Four of these in each autosampler, 4,000 a year, carry half the track rollers that guide its carriages. Each stands in a 6 mm bore at least 10 mm deep in an aluminium deck and holds a bought roller with a 5 mm bore, whose inner ring is 8 mm wide and 8.4 mm across and whose outer ring is 7 mm wide; the guide rod's centre lies 6 mm from the deck and 10.5 mm from the pin's axis. The rod pushes with up to 270 N across the pin and 75 N along it, and the pin must neither work loose nor need adjusting.

A plain round part in this number is turned from bar, and 303 stainless cuts freely and does not rust.

The shank is 6.03 mm, a press fit in the 6 mm bore, and 9.8 mm long, so it stays inside the deck. A 10 mm collar stops it at depth and squares it. The collar is 2 mm thick because the roller's middle must stand 6 mm off the deck. It is wider than the inner ring, but the outer ring sits back 0.5 mm and clears it.

The journal is 4.99 mm for a sliding fit. At 7.8 mm it is shorter than the ring, so an M3 screw with a washer clamps the ring and not the pin.

The weakest section is the journal's root, where the screw's 2.5 mm core hole ends. The moment is 270 × 4 + 75 × 10.5 = 1,870 N mm; over 11.4 mm³ that is 164 MPa, below this steel's yield of about 240 MPa.

CAD program (build123d, mm):

```python
"""Fixed pin."""

import math
from build123d import *

M3, M4, M5, M6 = 3, 4, 5, 6
PITCH = {M3: 0.5, M4: 0.7, M5: 0.8, M6: 1}
CORE = {d: d - p for d, p in PITCH.items()}
LEAD_IN = 0.3
ROLLER_BORE = 5
PIN_D, PIN_L, COLLAR_D, COLLAR_T, JOURNAL_L = 6, 9.8, 10, 2, 7.8
PIN_PRESS, PIN_PLAY = 0.03, 0.02
PIN_TAP, PIN_DRILL = 6.5, 8
LOW = (Align.CENTER, Align.CENTER, Align.MIN)
HIGH = (Align.CENTER, Align.CENTER, Align.MAX)


def bored(d, deep, tapped=0):
    """The room of a drilled hole with its point, from z = 0 down; d is the thread if it is tapped."""
    r = (CORE[d] if tapped else d) / 2
    mouth = [(d / 2, 0), (d / 2, -tapped), (r, -tapped)] if tapped else [(r, 0)]
    with BuildPart(mode=Mode.PRIVATE) as p:
        with BuildSketch(Plane.XZ):
            Polygon((0, 0), *mouth, (r, -deep), (0, -deep - r * math.tan(math.radians(20))), align=None)
        revolve(axis=Axis.Z)
    return p.part


def roller_journal():
    """It stands on z = 0, and is a little shorter than the roller's inner ring."""
    with BuildPart(mode=Mode.PRIVATE) as p:
        Cylinder((ROLLER_BORE - PIN_PLAY / 2) / 2, JOURNAL_L, align=LOW)
        chamfer(p.edges().filter_by(GeomType.CIRCLE).group_by(Axis.Z)[-1], LEAD_IN)
    return p.part


def pin_shank(collar):
    """The shank is pressed in until the collar lies on z = 0."""
    with BuildPart(mode=Mode.PRIVATE) as p:
        Cylinder((PIN_D + PIN_PRESS) / 2, PIN_L, align=HIGH)
        chamfer(p.edges().filter_by(GeomType.CIRCLE).group_by(Axis.Z)[0], LEAD_IN)
        Cylinder(COLLAR_D / 2, collar, align=LOW)
    return p.part


with BuildPart() as p:
    add(pin_shank(COLLAR_T))
    with Locations((0, 0, COLLAR_T)):
        add(roller_journal())
    with Locations((0, 0, COLLAR_T + JOURNAL_L)):
        add(bored(M3, PIN_DRILL, PIN_TAP), mode=Mode.SUBTRACT)

result = p.part
```
